A benchtop robot needs a hood that screens the front and sides of its moving arm and swings up for access. Volume: 200 a year.

Datum is the horizontal pivot axis, with the hood open:
- Pivots are 10 mm round. The friction faces on which the hood's sides turn are 635 mm apart.
- The swing is 95 degrees. On each side two fixed 10 mm rods end it: one 54 behind and 54 below the axis meets the open hood, one 2 in front and 54 below meets the shut one.
- The arm's head and leads fill a radius of 357 mm round the axis, and the hood must pass outside.
- Shut, it must screen the front from 30 below to 200 above the axis.
- Pivot friction is 18 N m in all; the hood must stay wherever it is left.
- A shelf hangs 480 above the axis.

Weight is the main limit, since friction alone holds it. Steel sheet would weigh nearly three times as much, so I take 2 mm aluminium 5052, which folds well. At about 1.9 kg and 0.29 m it pulls with 5.4 N m, against 18.

It is one blank, laser-cut, folded three times and powder-coated: a flat roof, two cheeks and a lip. The roof's inner face comes no nearer to the axis than 364 mm, outside the head's 357. It is 233 mm deep, and becomes the front screen when shut. The lip bends outward by 25 degrees, stiffens the long free edge and gives a grip. Together they screen from 43 below to 235 above the axis.

The cheeks taper to the pivot holes of 10.3 mm. Each cheek's straight lower edge passes 15.4 mm from the axis, and meets one rod when open and the other when shut, so the hood needs no stops of its own. Open, the top stands 384 mm up; on the way the rear corner passes at 453, still under the shelf.

The model, in build123d:

```python
"""Hood."""

from build123d import *

UP, DOWN, RIGHT, LEFT, BACK, FRONT = (Vector(*v) for v in ((0, 0, 1), (0, 0, -1), (1, 0, 0), (-1, 0, 0), (0, 1, 0), (0, -1, 0)))
CUT = Mode.SUBTRACT


def seat(at, up=UP, along=None):
    """A place whose z points up and whose x points along."""
    return Plane(origin=at, z_dir=up, x_dir=along).location


HOOD_X, HOOD_T, HOOD_ROOF, HOOD_ROOF_Y, HOOD_LIP = (-289, 350), 2, 365, (35, 268), (-10, 384)
HOOD_NOSE, HOOD_HEEL, HOOD_ROD = (-112, 46), (62, -53), 10


def rods(d, length, places, mode=Mode.ADD):
    """Cylinders that start at each place and run along its z, or against it if length is negative."""
    with Locations(*places):
        Cylinder(d / 2, abs(length), align=(Align.CENTER, Align.CENTER, Align.MIN if length > 0 else Align.MAX), mode=mode)


def outline(plane, corners):
    """A sketch through corners (u, v), or (u, v, radius) where they are rounded."""
    with BuildSketch(plane) as sketch:
        Polygon(*[c[:2] for c in corners], align=None)
        for c in corners:
            if len(c) > 2 and c[2]:
                fillet(sketch.vertices().sort_by_distance((*c[:2], 0))[0], c[2])
    return sketch.sketch


def folded(plane, line, t):
    """The section of bent sheet: one face follows the line, the metal lies to its left, inside radius t."""
    line = [Vector(*p) for p in line]
    lefts = [UP.cross(b - a).normalized() for a, b in zip(line, line[1:])]
    near, far = [], []
    for p, a, b in zip(line, lefts[:1] + lefts, lefts + lefts[-1:]):
        turn, q = a.cross(b).Z, p + (a + b) * (t / (1 + a.dot(b)))
        radii = (0, 0) if abs(turn) < 1e-6 else (2 * t, t) if turn > 0 else (t, 2 * t)
        near.append((p.X, p.Y, radii[0]))
        far.append((q.X, q.Y, radii[1]))
    return outline(plane, near + far[::-1])


def across(x):
    """The plane of y and z at x; it extrudes to the right."""
    return Plane.YZ.offset(x)


def facing(y):
    """The plane of x and z at y; it extrudes to the front."""
    return Plane.XZ.offset(-y)


(left, right), (front, back), bend = HOOD_X, HOOD_ROOF_Y, 2 * HOOD_T
with BuildPart() as hood:
    extrude(folded(facing(back), [(right, HOOD_ROOF - bend - 1), (right, HOOD_ROOF), (left, HOOD_ROOF), (left, HOOD_ROOF - bend - 1)], HOOD_T), back - front)
    for x, inward in ((left, 1), (right, -1)):
        extrude(outline(across(x), [(front, HOOD_ROOF - bend - 1), (*HOOD_NOSE, 12), (*HOOD_HEEL, 2), (back, HOOD_ROOF - bend - 1)]), inward * HOOD_T)
    extrude(folded(across(left + bend), [(front + 1, HOOD_ROOF), (front - bend, HOOD_ROOF), HOOD_LIP], HOOD_T), right - left - 2 * bend)
    rods(HOOD_ROD + 0.3, right - left, [seat((left, 0, 0), RIGHT)], CUT)

result = hood.part
```
